Please design the corner post of a glazed floor cabinet. One part has to serve all four corners, simply turned round.

Heights are from its lower end. Horizontal rails, 30 mm wide and 60 high, butt against its two inner faces, flush with the outside: at the front a single one centred at 1,390, on the other walls two at 30 and 965. Each rail end has two M8 threads, 15 above and below its centre. A top beam, 30 wide and flush with one outer face, lies at 1,860. It needs M8 threads 15 and 45 from the outer corner along the beam, 15 in from that face. Which outer face it follows changes from corner to corner. A levelling foot with an M12 stud goes centrally underneath.

Hinges, a lock and a cable duct must clamp 45 in from the outer faces, at heights set during assembly.

The loaded cabinet weighs 204 kg and may rock onto two posts, so allow 1,000 N each. The floor gets mopped. We need 400 a year.

Fittings at any height call for slots, so the post is a standard 60 x 60 extrusion in 6063-T6, sawn to 1,860 mm. Its slots lie 15 and 45 mm in from the outer faces: the first line takes the rails, the second the hinges, lock and duct.

The rails' screw heads slide down inside the slots. At each of the six screw heights a 7 mm hole runs right through, so that a key reaches the head from the far side. The holes are drilled in both directions, because each inner face may get a rail.

Three of the four top cores are tapped M8. Any one corner uses two of them; the third lets the same post turn to the next corner. The central hub has an M12 thread, 30 mm deep, for the foot. There 1,000 N on the M12 stud's 84 mm² is 12 MPa, so the joints decide the section, and not strength.

The model, in FreeCAD:

```python
"""Post. One post serves all four corners; its outer corner is +x +y."""

import math

import FreeCAD as App
import Part
from FreeCAD import Vector

RIGHT, BACK, UP = Vector(1, 0, 0), Vector(0, 1, 0), Vector(0, 0, 1)
BOTH = (-1, 1)
CORE = {2.5: 2.05, 3: 2.5, 4: 3.3, 5: 4.2, 6: 5, 8: 6.8, 10: 8.5, 12: 10.2}  # tap drills
CELL = 30
SLOT_W, LIP, CAVITY_W, SLOT_DEEP = 8.2, 2.1, 16.5, 9
WEB = 2  # webs and skins inside the section
CORNER_R, CORNER_VOID = 2, 4.2
HUB_D = 17  # tube in the middle of a post, which takes the foot
KEY_HOLE = 7  # lets the key reach a blind joint's screw
JOINT_TAP, FOOT_TAP = 24, 30
HEIGHT = 2060
POST, CROWN = 2 * CELL, 3 * CELL
BASE_Z = 110
CROWN_Z = HEIGHT - CROWN
BOTTOM_Z, MID_Z, HEADER_Z = BASE_Z + CELL, 1075, 1500  # middles of the 30 x 60 rails


def square(side):
    return [(s * side / 2, t * side / 2) for s in BOTH for t in BOTH]


def bore(shape, d, starts, way, depth):
    return shape.cut([Part.makeCylinder(d / 2, depth, Vector(*start), way) for start in starts])


def symmetric_prism(half, length):
    """Prism on a profile given by its +x half."""
    points = [Vector(u, v, 0) for u, v in half[::-1]] + [Vector(-u, v, 0) for u, v in half]
    return Part.Face(Part.makePolygon(points + points[:1])).extrude(UP * length)


def profile(length):
    """Slot profile of 2 by 2 cells, with an M8 core in each."""
    floor, core = CELL / 2 - SLOT_DEEP, CELL / 2 - SLOT_DEEP - WEB / math.sqrt(2)
    slope = CAVITY_W / 2 - core
    half_slot = [(SLOT_W / 2, 1), (SLOT_W / 2, -LIP), (CAVITY_W / 2, -LIP), (CAVITY_W / 2, slope - SLOT_DEEP), (core, -SLOT_DEEP)]
    neck = CELL / 2 - CAVITY_W / 2 - WEB
    half_void = [(neck, CELL / 2 - WEB), (neck, core + SLOT_DEEP - neck), (SLOT_DEEP, core), (SLOT_DEEP, -core)]
    half_void += [(HUB_D / 2 * math.sin(math.radians(a)), HUB_D / 2 * math.cos(math.radians(a)) - CELL / 2) for a in (38, 13)]

    bar = Part.makeBox(POST, POST, length, Vector(-POST / 2, -POST / 2, 0))
    bar = bar.makeFillet(CORNER_R, [e for e in bar.Edges if e.BoundBox.ZLength > length / 2])

    slot, void = symmetric_prism(half_slot, length), symmetric_prism(half_void, length)
    side = [slot.translated(Vector(s * CELL / 2, POST / 2, 0)) for s in BOTH]
    side.append(void.translated(Vector(0, CELL / 2, 0)))
    bar = bar.cut([s.rotated(Vector(0, 0, 0), UP, turn) for turn in (0, 90, 180, 270) for s in side])

    bar = bore(bar, CORE[8], [(x, y, 0) for x, y in square(CELL)], UP, length)
    bar = bore(bar, CORNER_VOID, [(x, y, 0) for x, y in square(POST - 2 * floor + 5)], UP, length)
    return bore(bar, CORE[12], [(0, 0, 0)], UP, length)


POST_L = CROWN_Z - BASE_Z
POST_KEY_HOLES = [z + s * CELL / 2 - BASE_Z for z in (BOTTOM_Z, MID_Z, HEADER_Z) for s in BOTH]
POST_TOP_CORES = [(CELL / 2, CELL / 2), (CELL / 2, -CELL / 2), (-CELL / 2, CELL / 2)]

post = profile(POST_L)
post = bore(post, KEY_HOLE, [(-CELL, CELL / 2, z) for z in POST_KEY_HOLES], RIGHT, POST)
post = bore(post, KEY_HOLE, [(CELL / 2, -CELL, z) for z in POST_KEY_HOLES], BACK, POST)
post = bore(post, 8, [(x, y, POST_L) for x, y in POST_TOP_CORES], -UP, JOINT_TAP)
post = bore(post, 12, [(0, 0, 0)], UP, FOOT_TAP)

result = post.removeSplitter()
Part.show(result)
```
